As the main deck of a quadcopter, this plate lies on four arm roots and carries everything between nose and tail. With x from the centre line and y toward the tail, standoffs stand on it at (±33.5, -46.1), (±30.2, 28.5), (±22, -135) and (±19.3, 99) mm, held by M3 screws from below; press nuts in 4.2 mm holes go at (±29.5, -27.1), (±29.0, 9.1), (±15.25, -25.25) and (±15.25, 5.25); a warm video transmitter, 41 x 25 mm, is centred at y = 68 with M2 screws on a 20 mm square, and a tie at y = 35 holds a 21 mm wide bundle of capacitor and leads. Spare boards may use 20 or 30.5 mm squares, each arm pushes up beside its standoff with up to 180 N, and 2,000 are made yearly without carbon fibre.

One plate from nose to tail keeps all eight standoffs in a single plane, so I make it the spine of the body: 249 mm long and 77 mm across the arm screws. It is routed from 2.5 mm phenolic laminate, which insulates under the boards.

The 180 N from an arm passes into the foot of a standoff, over a ring of about 15 mm². That is 12 MPa.

The outline keeps a radius of about 5 mm round each standoff and is hollowed between them to save weight. Holes of 16 mm lie under the board stack and the transmitter, so air reaches them from below. Both bays have the 20 and 30.5 mm patterns, so spare boards fit. Two slots, 7 mm long and just outside the bundle, take the tie through the plate. The nose has further windows and small screw holes.

The model, in FreeCAD:

```python
"""Middle plate."""

import math
import FreeCAD as App
import Part
from FreeCAD import Vector

BUTTON_HEAD = 1.65  # ISO 7380 M3: the aircraft stands on these heads
BOTTOM_T = 2
ARM_T = 6
MIDDLE_T = 2.5
Z_BOTTOM = BUTTON_HEAD
Z_ARM = Z_BOTTOM + BOTTOM_T
Z_MIDDLE = Z_ARM + ARM_T
Z_DECK = Z_MIDDLE + MIDDLE_T
M3_HOLE, M2_HOLE, PRESS_NUT_HOLE, PRESS_NUT_H = 3.2, 2.2, 4.2, 1.5
WINDOW_R = 1.1  # corners of the routed windows
STACK_Y, STACK_PITCH, SMALL_PITCH = -10, 30.5, 20  # standard 30.5 and 20 mm board patterns
FRONT_SWEEP, REAR_SWEEP = -32, 40.5
ARM_POST, ARM_NUT = (26.5, 8), (13, -6)  # the two screws in an arm's root, along and across
NOSE_POST, TAIL_POST = (22, -135), (19.3, 99)
BOARD_T = 1.6
GROMMET_FLANGE = 2.6
Z_GROMMET = Z_DECK + PRESS_NUT_H
Z_ESC = Z_GROMMET + GROMMET_FLANGE
CAP_D = 12.5
VTX_Y = 68
BATTERY_WIRE = 4.5
TIE_Y = 35
CAP_Z, BATTERY_LEAD_Z = Z_DECK + CAP_D / 2, Z_ESC + BOARD_T + BATTERY_WIRE / 2
BATTERY_LEAD_X = math.sqrt((CAP_D + BATTERY_WIRE) ** 2 / 4 - (BATTERY_LEAD_Z - CAP_Z) ** 2)
TIE_X = BATTERY_LEAD_X + BATTERY_WIRE / 2


def on_arm(front, along, across):
    """A point of a left arm in the frame's plan; across counts away from the other left arm."""
    sweep, side = (math.radians(FRONT_SWEEP), -1) if front else (math.radians(REAR_SWEEP), 1)
    return (STACK_PITCH / 2 + along * math.cos(sweep) - side * across * math.sin(sweep),
            STACK_Y + side * STACK_PITCH / 2 + along * math.sin(sweep) + side * across * math.cos(sweep))


def both(*points):
    """Points and their mirror images across the centre line."""
    return [(side * x, y) for x, y in points for side in (1, -1)]


def square(pitch, y=0):
    return both((pitch / 2, y - pitch / 2), (pitch / 2, y + pitch / 2))


FRONT_POST, REAR_POST = on_arm(True, *ARM_POST), on_arm(False, *ARM_POST)
FRONT_NUT, REAR_NUT = on_arm(True, *ARM_NUT), on_arm(False, *ARM_NUT)
ARM_POSTS, END_POSTS, ARM_NUTS = both(FRONT_POST, REAR_POST), both(NOSE_POST, TAIL_POST), both(FRONT_NUT, REAR_NUT)
STACK = square(STACK_PITCH, STACK_Y)


def touch(x, y, r, heading):
    """The point where a belt with this heading touches a circle."""
    return Vector(x + r * math.sin(heading), y - r * math.cos(heading), 0)


def belt(circles):
    """The face inside a belt that runs anticlockwise round circles (x, y, r); a negative r is a hollow in the outline."""
    following = circles[1:] + circles[:1]
    headings = []
    for (x0, y0, r0), (x1, y1, r1) in zip(circles, following):
        headings.append(math.atan2(y1 - y0, x1 - x0) - math.asin((r1 - r0) / math.hypot(x1 - x0, y1 - y0)))
    edges = []
    for start, circle, heading, leaving in zip(circles, following, headings, headings[1:] + headings[:1]):
        way = math.copysign(1, circle[2])
        turn = way * ((way * (leaving - heading)) % (2 * math.pi))
        end = touch(*circle, heading)
        edges.append(Part.LineSegment(touch(*start, heading), end).toShape())
        edges.append(Part.Arc(end, touch(*circle, heading + turn / 2), touch(*circle, leaving)).toShape())
    return Part.Face(Part.Wire(edges))


def symmetric(half):
    """A belt from the circles of its left half, listed from nose to tail."""
    return belt(half + [(-x, y, r) for x, y, r in reversed(half) if x])


def rounded(corners, radius=WINDOW_R):
    """A convex polygon with rounded corners, listed anticlockwise."""
    points, circles = [Vector(x, y, 0) for x, y in corners], []
    for k, point in enumerate(points):
        before = (point - points[k - 1]).normalize()
        after = (points[(k + 1) % len(points)] - point).normalize()
        centre = point + Vector(0, 0, 1).cross(before + after) * (radius / (1 + before.dot(after)))
        circles.append((centre.x, centre.y, radius))
    return belt(circles)


def holes(diameter, points):
    return [Part.Face(Part.Wire(Part.makeCircle(diameter / 2, Vector(x, y, 0)))) for x, y in points]


outline = symmetric([(0, -139, 6), (11.8, -141, -5), (*NOSE_POST, 5.2), (23, -125, -4), (23, -107, -4), (17.5, -100, 4.5), (23, -93, -4), (27, -61, -8), (*FRONT_POST, 5),
                     (*FRONT_NUT, 5), (31, -16, -5), (31, -3, -5), (*REAR_NUT, 5), (*REAR_POST, 5), (29, 44.5, -10), (23, 77, -4), (17.5, 84, 4.2), (22, 90.5, -3),
                     (*TAIL_POST, 5.2), (8.8, 98, -5)])

openings = holes(M3_HOLE, ARM_POSTS + END_POSTS + both((STACK_PITCH / 2, -72))) + holes(PRESS_NUT_HOLE, ARM_NUTS + STACK)
openings += holes(M2_HOLE, both((17.5, -100)) + square(SMALL_PITCH, -85))
openings.append(rounded([(0, -141.5), (5.8, -130), (0, -121), (-5.8, -130)]))
openings.append(rounded([(-10, -93), (10, -93), (10, -77), (-10, -77)], 7.5))
openings.append(rounded([(-8, -65), (8, -65), (8, -57), (-8, -57)], 2.5))
# patterns and vents of the stack and the transmitter bay, and the slots of the cable tie
openings += holes(M2_HOLE, square(SMALL_PITCH, STACK_Y) + square(SMALL_PITCH, VTX_Y)) + holes(M3_HOLE, square(STACK_PITCH, VTX_Y))
openings += holes(16, [(0, STACK_Y), (0, VTX_Y)]) + holes(12, [(0, -40)])
reach = (7 - M2_HOLE) / 2
openings += [belt([(x, y - reach, M2_HOLE / 2), (x, y + reach, M2_HOLE / 2)]) for x, y in both((TIE_X + 1, TIE_Y))]

thickness = Vector(0, 0, MIDDLE_T)
plate = outline.extrude(thickness).cut([opening.extrude(thickness) for opening in openings])

result = plate
Part.show(result)
```
